Two of these join a robot's lifting deck to its vertical guides, one on each rail: 400 a year. Datum: lower end z = 0, face on the guide blocks y = 0, rail's middle x = 0.

- Two guide blocks, 34 mm wide, each with four M4 threads on 26 x 26 mm, centred at z = 32 and 113.
- The deck's underside lies at z = 48 and starts at y = 23. Its two M6 screws stand at x = 0, y = 32 and 45.
- A 16 mm rubber buffer with an M4 stud hangs under the lower end at y = 8, 8 mm from the rail's middle toward the robot's centre.
- A like buffer meets the upper end, z = 131, at y = 8, 9 mm outward.
- Room toward the centre: 18 mm from the rail's middle.
- Worst case, a runaway onto the lower buffers: the deck tips away from the rail with 250 N m on each piece, and each buffer pushes with 3 kN.

Light weight counts on a lifting part, and a block of 6061-T6 can be milled from its side with the rib in one piece.

A plate 34 wide, 16 thick and 131 high reaches all eight threads of the guide blocks and backs the full width of the buffers. A 12 mm rib stands on its middle and carries the deck out to y = 75. The rib is narrow so that the guide blocks' screw heads, 13 mm off centre, stay clear on both sides. Its underside slopes from the lower end up to a 10 mm tip.

Under 250 N m the deck levers on that tip and pulls at the two M6 threads. The weakest section, through the thread at y = 45, sees about 200 MPa; the alloy yields at 276.

A 6.3 mm fillet joins rib and plate, and stays inside the 7 mm gap before the deck's edge. Two M4 threads at x = ±8 take the buffer on either side, so one piece fits both rails.

The model, in OpenSCAD:

```openscad
// Cheek. Its face on the guide blocks lies on y = 0; the deck rests on its rib.

$fn = 96;
eps = 0.01;

COLUMN_D = 280;
COLUMN_TOP = 517;
COLUMN_Y = -15;  // the column's middle
FRONT = COLUMN_Y - COLUMN_D / 2;
FOOT_T = 15;
TOP_T = 12;
TOP_Z = COLUMN_TOP - TOP_T;
SHEET_T = 2;
BACK_T = 16;
BACK_SLOT = 1;
BACK_Y = FRONT + SHEET_T + BACK_T;  // its inner face
STROKE = 300;
OVERRUN = 2;
RAIL_X = 44;
RAIL_Y = BACK_Y - BACK_SLOT;
BLOCK_W = 34;
BLOCK_H = 28;
BLOCK_PITCH = 26;
BLOCK_ZS = [79, 160];
LOWER_BUFFER_L = 30;
UPPER_BUFFER_L = 25;
BUFFER_X = 36;
CHEEK_Y = RAIL_Y + BLOCK_H;
CHEEK_Z = FOOT_T + LOWER_BUFFER_L + OVERRUN;
CHEEK_T = 16;
RIB_T = 12;
RIB_L = 75;
CHEEK_H = TOP_Z - UPPER_BUFFER_L - OVERRUN - STROKE - CHEEK_Z;
DECK_Z = 95;
DECK_GAP = 7;
DECK_SCREW_YS = [-78, -65];
CORNERS = [[1, 1], [-1, 1], [-1, -1], [1, -1]];
THREAD_PITCH = [[4, 0.7], [6, 1]];
CLEAR = [[4, 4.5]];

ledge = DECK_Z - CHEEK_Z;
rib_fillet = DECK_GAP - 0.7;

module drill(d, depth) {
    translate([0, 0, -depth])
        cylinder(d = d, h = depth + eps);
}

// A blind thread; its core hole runs on by some pitches.
module tap_blind(m, depth, spare = 2) {
    pitch = lookup(m, THREAD_PITCH);
    drill(m, depth);
    drill(m - pitch, depth + spare * pitch);
}

module rib() {
    rotate([90, 0, 90])
        linear_extrude(height = RIB_T, center = true)
            polygon(concat(
                [[0, 0], [CHEEK_T, 0], [RIB_L, ledge - 10], [RIB_L, ledge]],
                [for (a = [270 : -3.75 : 180])
                    [CHEEK_T + rib_fillet * (1 + cos(a)), ledge + rib_fillet * (1 + sin(a))]],
                [[CHEEK_T, CHEEK_H], [0, CHEEK_H]]
            ));
}

module cheek() {
    difference() {
        union() {
            translate([-BLOCK_W / 2, 0, 0])
                cube([BLOCK_W, CHEEK_T, CHEEK_H]);
            rib();
        }

        for (centre = BLOCK_ZS, c = CORNERS)
            translate([c[0] * BLOCK_PITCH / 2, CHEEK_T, c[1] * BLOCK_PITCH / 2 + centre - CHEEK_Z])
                rotate([-90, 0, 0])
                    drill(lookup(4, CLEAR), CHEEK_T + eps);

        for (y = DECK_SCREW_YS)
            translate([0, y - CHEEK_Y, ledge])
                tap_blind(6, 14);

        // for the right or the left cheek
        for (side = [-1, 1])
            translate([side * (RAIL_X - BUFFER_X), CHEEK_T / 2, 0])
                rotate([180, 0, 0])
                    tap_blind(4, 8);
    }
}

cheek();
```
